One of the two side members that carry the drive of a wall-mounted door operator. Heights count from its foot, depths from the wall.

- Outer face 70.5 mm from the operator's middle plane; at most 500 mm high.
- Wall: 3/8 inch bolts 88.9 mm from the middle plane, at heights 47.7 and 422.3. Moving the operator up or down on them by 20 mm tensions the door chain.
- Bearings: 34.93 mm at depth 74, height 396, loaded with about 2.7 kN; 25.4 mm at depth 92, height 259.
- Motor on the inside: four M5 studs on a 92 mm square around depth 78, height 79. Its 12.7 mm shaft passes through, and it slides upright by 25 mm to tension a belt.
- Cross members: M5 bolts at depth 20, heights 160 and 460.
- Electrical box in front, at depth 156: M5 bolts 78 mm from the middle plane, heights 35 and 400.
- A lever 3 mm thick crosses at depth 15 and must be stopped at heights 289 and 243.9.
- Indoors; 3,000 a year.

The plate needs stiffness, two flanges and many openings, so it is 3 mm DC01 steel, laser cut and bent, with no tool to pay for. Both flanges turn outward, which puts the wall bolts where a spanner reaches and leaves the inside free for the motor.

The bearing seats are reamed and the front flange drilled after bending, so bend errors don't reach them. At 2.7 kN the upper seat sees 2,700 / (35 × 3) = 26 MPa. Powder coat follows, with the seats masked.

The wall slots are 58 × 11 mm and give over 23 mm each way. The stud slots are 32 × 5.5 mm, and a 17 mm throat lets the motor's shaft slide with them. Ten 16 mm holes let air to the motor's face.

The lever's slot is 4.4 mm wide, and its two ends are the stops. The remaining holes, among them a third bearing seat, serve none of the neighbours listed.

CAD program (FreeCAD, mm):

```python
"""Left side."""

import FreeCAD as App
import Part
from FreeCAD import Vector
from math import cos, radians, tan

INCH = 25.4
HEAVY = 3
CLEAR = {3: 3.4, 4: 4.5, 5: 5.5, 16: 17}  # holes for screws and glands
FRAME_H, FRAME_D, SIDE_X = 470, 156, 70.5
WALL_FLANGE_X, FRONT_FLANGE_X = 103, 89
WALL_SLOT, WALL_SLOT_X, WALL_SLOT_PITCH = (58, 11), 3.5 * INCH, 14.75 * INCH  # for 3/8 inch wall bolts
SPACER_Y = -20
SPACER_DROP = 10
SPACER_TOPS = (FRAME_H, 170)
NOTCH_W, NOTCH_H, THROAT_W, THROAT_H, NICK_Y = 69, 45, 17, 102, 21
VENT_D, VENT_ROWS, VENT_COLUMNS = 16, (64, 86.5, 109), (26, 51)
STUD_SLOT_L, STUD_SLOT_Z = 32, (29, 121)
OUTPUT = (-74, 396)
CLUTCH = (-92, 259)
MOTOR = (-78, 79)
OUTPUT_BORE = INCH
CLUTCH_BORE = 19.05
OUTPUT_BEARING = (OUTPUT_BORE, 34.93, 41, 3, 19)
CLUTCH_BEARING = (CLUTCH_BORE, INCH, 32, 3, 12)
STUD_OFFSET = 46
RELEASE = (95, 309)
SWING = 9.8
BRACKET_Y = -88
BRACKET_SCREW = 12
YOKE_SCREW = 25
ACCESS_D = 8.5
HOLDER_DROP = 40
TAIL_W = 25
LEVER_Y = -15
LEVER_W = 16
LEVER_CRANK = 28
BOX_BOLTS = [(78, z) for z in (35, 400)]

X, Y, Z = Vector(1, 0, 0), Vector(0, 1, 0), Vector(0, 0, 1)


def lever_slot():
    """Top and bottom of the slot in the far side, which stops the lever both ways."""
    reach = RELEASE[0] + SIDE_X
    bottom = RELEASE[1] - reach * tan(radians(SWING)) - (LEVER_CRANK + LEVER_W / 2) / cos(radians(SWING))
    return RELEASE[1] - LEVER_CRANK + LEVER_W / 2, bottom


def edges_at(shape, direction, x):
    """Straight edges along a direction, with their middle at x."""
    return [
        e for e in shape.Edges
        if isinstance(e.Curve, Part.Line)
        and abs(e.tangentAt(e.FirstParameter).dot(direction)) > 0.999
        and abs(e.CenterOfMass.x - x) < 0.001
    ]


def window(y, z, width, height):
    """Cutter for a rectangular opening in the web, with its corners rounded."""
    box = Part.makeBox(HEAVY, width, height, Vector(SIDE_X - HEAVY, y - width / 2, z - height / 2))
    return box.makeFillet(0.5, edges_at(box, X, SIDE_X - HEAVY / 2))


def web_hole(y, z, diameter):
    """Cutter for a round hole in the web."""
    return Part.makeCylinder(diameter / 2, HEAVY, Vector(SIDE_X - HEAVY, y, z), X)


def slot(centre, normal, length, width):
    """Cutter for an upright slot, from its centre along the normal."""
    across = normal.cross(Z) * (width / 2)
    up = Z * ((length - width) / 2)
    tip = Z * (length / 2)
    a, b = centre + up - across, centre + up + across
    c, d = centre - up + across, centre - up - across
    outline = [
        Part.Arc(a, centre + tip, b),
        Part.LineSegment(b, c),
        Part.Arc(c, centre - tip, d),
        Part.LineSegment(d, a),
    ]
    return Part.Face(Part.Wire([g.toShape() for g in outline])).extrude(normal * HEAVY)


# bent sheet: wall flange, web and front flange
outer_x = SIDE_X - HEAVY
profile = [
    (WALL_FLANGE_X, 0),
    (outer_x, 0),
    (outer_x, -FRAME_D),
    (FRONT_FLANGE_X, -FRAME_D),
    (FRONT_FLANGE_X, HEAVY - FRAME_D),
    (SIDE_X, HEAVY - FRAME_D),
    (SIDE_X, -HEAVY),
    (WALL_FLANGE_X, -HEAVY),
]
outline = Part.makePolygon([Vector(x, y, 0) for x, y in profile + profile[:1]])
side = Part.Face(outline).extrude(Z * FRAME_H)
side = side.makeFillet(HEAVY, edges_at(side, Z, SIDE_X))
side = side.makeFillet(2 * HEAVY, edges_at(side, Z, outer_x))
side = side.makeChamfer(8, edges_at(side, Y, FRONT_FLANGE_X))
side = side.makeFillet(8, edges_at(side, Y, WALL_FLANGE_X))

# round holes in the web
spacer_holes = [(SPACER_Y, z) for k in (1, 2) for z in (k * SPACER_DROP, FRAME_H - k * SPACER_DROP)]
spacer_holes.append((SPACER_Y, SPACER_TOPS[1] - SPACER_DROP))
bracket_holes = [(BRACKET_Y + k * BRACKET_SCREW, RELEASE[1]) for k in (-1, 1)]
holes = [web_hole(*OUTPUT, OUTPUT_BEARING[1])]
holes += [web_hole(y, z, CLUTCH_BEARING[1]) for y, z in (CLUTCH, (-53, 352))]  # the second seat is a spare
holes.append(web_hole(-28, OUTPUT[1], 2 * 4.75))
holes += [web_hole(y, z, CLEAR[5]) for y, z in spacer_holes + bracket_holes]
# access holes, unused on this side
holes += [web_hole(BRACKET_Y + k * YOKE_SCREW, RELEASE[1], ACCESS_D) for k in (-1, 1)]
side = side.cut(holes)

top, bottom = lever_slot()
side = side.cut(window(LEVER_Y, (top + bottom) / 2, HEAVY + 1.4, top - bottom))
# narrow window below the lower bearing, unused on this side
side = side.cut(window(CLUTCH[0], CLUTCH[1] - HOLDER_DROP + HEAVY / 2, TAIL_W + 2, HEAVY + 1.4))

# motor seat: notch, vents and stud slots
half = [
    (NOTCH_W / 2 + 11, 0),
    (NOTCH_W / 2, 11),
    (NOTCH_W / 2, NOTCH_H),
    (THROAT_W / 2, NOTCH_H),
    (THROAT_W / 2, THROAT_H),
]
vents = [
    (k * y, z)
    for k in (-1, 1)
    for y in VENT_COLUMNS
    for z in VENT_ROWS
    if (y, z) != (VENT_COLUMNS[-1], VENT_ROWS[-1])
]
notch = half + [(-y, z) for y, z in reversed(half)]
outline = Part.makePolygon([Vector(outer_x, MOTOR[0] + y, z) for y, z in notch + notch[:1]])
side = side.cut(Part.Face(outline).extrude(X * HEAVY))
side = side.cut([web_hole(MOTOR[0] + y, NOTCH_H, CLEAR[5]) for y in (-NICK_Y, NICK_Y)])
side = side.cut([web_hole(MOTOR[0] + y, z, VENT_D) for y, z in vents])
side = side.cut([
    slot(Vector(outer_x, MOTOR[0] + k * STUD_OFFSET, z), X, STUD_SLOT_L, CLEAR[5])
    for k in (-1, 1)
    for z in STUD_SLOT_Z
])

# wall bolt slots
side = side.cut([
    slot(Vector(WALL_SLOT_X, -HEAVY, FRAME_H / 2 + k * WALL_SLOT_PITCH / 2), Y, *WALL_SLOT)
    for k in (-1, 1)
])

# box bolt holes in the front flange
side = side.cut([
    Part.makeCylinder(CLEAR[5] / 2, HEAVY, Vector(x, -FRAME_D, z), Y)
    for x, z in BOX_BOLTS
])

result = side.removeSplitter().mirror(Vector(0, 0, 0), X)
Part.show(result)
```
